Two 4 mm air tubes and a 3 mm sensor lead come down to a robot's fast vertical arm in a small cable chain, and have to be guided from its end into the arm. Datum: the arm's side face (x 0, outward), its centre line (y 0), heights from its foot. The chain's end piece, 23 mm wide, is centred at y −36.5 with its outer face at x 29.1. It takes M4 screws from outside at z 889 and 903; its hinge is at z 917 and the chain arrives from above. The lines enter the arm through a 16 mm port at y 0, z 853. M4 threads for fastening are at y 4, z 883 and 1034, in a 7 mm wall. Forces stay under 20 N. 300 a year.

With under 20 N to carry, what counts is low weight and smooth walls for moving lines. Black acetal is light, slippery and needs no coating, and 300 a year are milled from plate without a mould.

The piece is 33 mm deep and open toward the arm. Its pocket ends at x 29.1, where the chain's end piece rests, and leaves an outer wall of 3.9 mm for the two chain screws. The upper channel is 25 mm wide, 1 mm more than the chain on each side. It is open at the top and runs up to z 1045, so the chain's last link lies against it instead of flapping.

Below the chain the pocket widens across to the port, which lets the lines turn in gently. A 9 mm hole serves a cable tie. The strip beside the channel takes both M4 screws; their heads are sunk 9 mm, so 30 mm screws reach 6 mm into the arm's wall. Left solid, this strip would be too heavy for a fast arm: 39 mm wide and 174 mm long, it would make up 0.31 kg of a piece of 0.40 kg. So it has a pocket of its own from the arm's side, 29.1 mm deep, from y −21 to 12 and z 893 to 1024, with 7 mm corner radii. That takes out 0.18 kg and leaves 3 mm side walls and a solid block round each screw; the piece weighs 0.22 kg.

CAD program (CadQuery, mm):

```python
"""Chain bracket."""

import math
import cadquery as cq

CLEARANCE = {3: 3.4, 4: 4.5, 5: 5.5, 6: 6.6, 8: 9, 10: 11, 12: 13.5}
COUNTERBORE = {4: 8, 5: 10, 6: 11}


def sin(degrees):
    return math.sin(math.radians(degrees))


X_MID = 227
ARM_FOOT = -187
GUIDE_HEIGHT = 28  # ISO 12090 size 15
RAIL_SEAT = 1


class Chain:
    def __init__(self, pitch, bend, w, h, straight, hinges, end, screw):
        self.pitch = pitch
        self.bend = bend
        self.w = w
        self.h = h
        self.straight = straight
        self.hinges = hinges
        self.end = end
        self.screw = screw


Y_CHAIN = Chain(pitch=21, bend=22.5, w=23, h=22, straight=18, hinges=30, end=34, screw=4)
CHAIN_LIFT = 0.5


def chain_rise(chain):
    return chain.pitch / sin(chain.bend / 2)


def chain_lead(chain):
    """How far the moving end lies ahead of the fixed one, as drawn."""
    return chain.pitch * (2 * chain.straight + 180 / chain.bend - chain.hinges - 1)


def chain_screws(chain):
    """Distances from the hinge of an end piece to its two screws."""
    return (chain.end - 2 * chain.screw - 12, chain.end - chain.screw - 2)


GUIDE_RISE = GUIDE_HEIGHT - RAIL_SEAT
SLIDE_T = 20
Y_PLATE_T = 23
Y_RAIL_Y = -37
Y_FACE = SLIDE_T + Y_PLATE_T
ARM_W = 56
ARM_X = Y_FACE + GUIDE_RISE + ARM_W / 2
Y_CHAIN_AT = (36, -73.5, 230)
DUCT_T = 33
DUCT_Y = (-52, 15)
DUCT_Z = (823, 1045)
DUCT_CHIN = 32
DUCT_WALL = 3
DUCT_PORT_Z = 853
DUCT_POCKET_Z = (893, 1024)  # lightens the strip between its two screws
Y_CHAIN_END = Y_CHAIN_AT[2] + chain_lead(Y_CHAIN) + X_MID - ARM_FOOT
DUCT_CHAIN_Y = Y_CHAIN_AT[1] - Y_RAIL_Y
DUCT_FLOOR = ARM_X - Y_CHAIN_AT[0] + ARM_W / 2
DUCT_DEPTH = chain_rise(Y_CHAIN) + Y_CHAIN.h / 2 + CHAIN_LIFT - DUCT_FLOOR
DUCT_SCREWS = [(4, z) for z in (883, 1034)]
DUCT_CHAIN = [(DUCT_CHAIN_Y, Y_CHAIN_END - z) for z in chain_screws(Y_CHAIN)]
DUCT_TIE = (-30, 880)  # for a cable tie

(front, back), (bottom, top), wall, side = DUCT_Y, DUCT_Z, DUCT_WALL, DUCT_CHAIN_Y + Y_CHAIN.w / 2 + 1

duct = (
    cq.Workplane("YZ")
    .polyline([(front, bottom + DUCT_CHIN), (back, bottom), (back, top), (front, top)])
    .close()
    .extrude(DUCT_T)
    .edges("|X and (not >Z)")
    .fillet(4)
    .edges("|X and >Z")
    .fillet(2)
)

room = (
    cq.Workplane("YZ")
    .workplane(offset=-1)
    .polyline(
        [
            (front + wall, bottom + DUCT_CHIN + wall),
            (back - 5, bottom + wall + 4),
            (back - 5, DUCT_PORT_Z + 18),
            (side, DUCT_PORT_Z + 18),
            (side, top + 20),
            (front + wall, top + 20),
        ]
    )
    .close()
    .extrude(DUCT_DEPTH + 1)
    .edges("|X")
    .edges(cq.selectors.NearestToPointSelector((DUCT_DEPTH / 2, side, DUCT_PORT_Z + 18)))
    .fillet(4)
    .edges("|X and (<Y or >Y) and (not >Z)")
    .fillet(7)
)

low, high = DUCT_POCKET_Z
pocket = (
    cq.Workplane("YZ")
    .workplane(offset=-1)
    .moveTo((side + back) / 2, (low + high) / 2)
    .rect(back - side - 2 * wall, high - low)
    .extrude(DUCT_DEPTH + 1)
    .edges("|X")
    .fillet(7)
)

duct = (
    duct.cut(room)
    .cut(pocket)
    .faces(">X")
    .workplane(origin=(DUCT_T, 0, 0))
    .pushPoints(DUCT_SCREWS)
    .cboreHole(CLEARANCE[4], COUNTERBORE[4], 9)
    .faces(">X")
    .workplane(origin=(DUCT_T, 0, 0))
    .pushPoints(DUCT_CHAIN)
    .hole(CLEARANCE[4])
    .faces(">X")
    .workplane(origin=(DUCT_T, 0, 0))
    .pushPoints([DUCT_TIE])
    .hole(9)
)

result = duct
```
